- Frames the open front of a sheet-steel control box, so that its door can seal. One per cart, 60 carts a year.
- Box: 442 x 272 mm outside, 2 mm sheet. Datum: the middle of the opening, x to the right, y up.
- A foam strip on the door, 10 mm wide with an outline of 420 x 250 mm, presses on this part with about 130 N in all.
- Two hinge barrels, 10 mm thick, are welded to its front at x = -218.
- The door's latch turns about x = 175, y = 30. Its cam reaches 22 mm and must catch behind this part.
- The foot of the door's stay, 36 mm wide, is welded to the opening's lower edge at x = -88.
- An equipment plate of 350 x 210 mm has to go in through the opening.
- Dust and splashes.

Sheet edges only 2 mm thick can't seal against foam, so the box needs a flat face all round. A ring laser cut from 3 mm DC01 gives it in one piece, with no corner joints to leak. It is welded to the box and painted with it.

The outside matches the box, 442 x 272 mm. The band is 22 mm wide: the foam's inner edge lies 1 mm from the opening, and outside the foam 11 mm remain for the hinge barrels. The opening is 398 x 228 mm with 8 mm corners, and the equipment plate passes. Its lower edge is straight where the stay's foot is welded on.

The latch cam reaches only to x = 197, but the band begins at 199. A tongue 24 mm high therefore stands 11 mm into the opening, to x = 188, and gives the cam 9 mm to hold. It is centred 4 mm below the latch's axis.

The model, in build123d:

```python
"""Box rim."""

from build123d import *

DOOR_W = 450
DOOR_H = 280
SHEET = 2
BOX_W, BOX_H = DOOR_W - 4 * SHEET, DOOR_H - 4 * SHEET
RIM_T, RIM_W, RIM_CORNER = 3, 22, 8
LATCH_X = 175
LATCH_PIVOT = 30
KEEPER_X, KEEPER_H, KEEPER_DROP = LATCH_X + 13, 24, 4  # the tongue of the rim that the cam turns behind

with BuildPart() as rim:
    with BuildSketch():
        RectangleRounded(BOX_W, BOX_H, SHEET)
        RectangleRounded(BOX_W - 2 * RIM_W, BOX_H - 2 * RIM_W, RIM_CORNER, mode=Mode.SUBTRACT)
        with Locations((KEEPER_X, LATCH_PIVOT - KEEPER_DROP)):
            RectangleRounded(RIM_W, KEEPER_H, RIM_T, align=(Align.MIN, Align.CENTER))
    extrude(amount=RIM_T)

result = rim.part
```
